We need a pull for the glazed door of a small brass clock, 300 a year. It goes on the outer face, on an axis 2.1 mm from the door's free edge. The door is 4 mm thick brass, and its inner face must stay clear. The neighbouring post lies 0.3 mm behind the door's outer face, so a part that overhangs the edge must pass in front of it.

To keep the clock's outline clean, nothing may stand more than 3.7 mm out from the door. A fingertip should get behind it, with a pull of up to 10 N against the catch. It should look smooth from outside, and it must not work loose.

A fingertip needs a rim to pull on, and only 3.7 mm of height is allowed. I turn a domed head of 6.4 mm on a 2.8 mm neck. The neck holds the rim 1.3 mm off the door, so the finger gets 1.8 mm of overhang, and the head passes in front of the post. The whole stands 3.1 mm out.

It is brass, to match the door, with an M2 thread in one piece with it. The thread ends 3.9 mm in, just short of the inner face. A relief 1.45 mm in diameter and 1 mm long lets the neck seat squarely. A pull of 10 N at the rim pries over the neck's far edge and puts 10 x 4.6 / 1.4 = 33 N on the relief, or 20 MPa.

A smooth dome can't be gripped for tightening. A slot 0.4 mm wide and 0.7 mm deep across the thread's tip lets a screwdriver draw it tight from inside the door.

The model, in OpenSCAD:

```openscad
// Knob.

$fn = 96;

RELIEF = [1.45, 1];
KNOB_THREAD = 3.9;
KNOB_SLOT = [0.4, 0.7];  // in the tip of its thread: a screwdriver draws the knob tight from inside the door

eps = 0.01;

// A domed head whose flat underside is at z = rim
d = 6.4;
rim = 1.3;
height = 3.1;
rise = height - (rim + 0.4);
dome = (pow(d / 2, 2) + pow(rise, 2)) / (2 * rise);  // radius of the dome
dome_angle = asin(d / 2 / dome);  // from the axis to the edge of the dome
dome_steps = 24;

module knob() {
    rotate_extrude()
        polygon(concat(
            [
                [0, -KNOB_THREAD],
                [2 / 2, -KNOB_THREAD],
                [2 / 2, -RELIEF[1]],
                [RELIEF[0] / 2, -RELIEF[1]],
                [RELIEF[0] / 2, 0],
                [2.8 / 2, 0],
                [2.8 / 2, rim],
                [d / 2, rim],
                [d / 2, rim + 0.4]
            ],
            [
                for (i = [1 : dome_steps])
                    let (a = dome_angle * (1 - i / dome_steps))
                    [dome * sin(a), height - dome + dome * cos(a)]
            ]
        ));
}

module slot() {
    translate([-3 / 2, -KNOB_SLOT[0] / 2, -KNOB_THREAD - eps])
        cube([3, KNOB_SLOT[0], KNOB_SLOT[1] + eps]);
}

difference() {
    knob();
    slot();
}
```
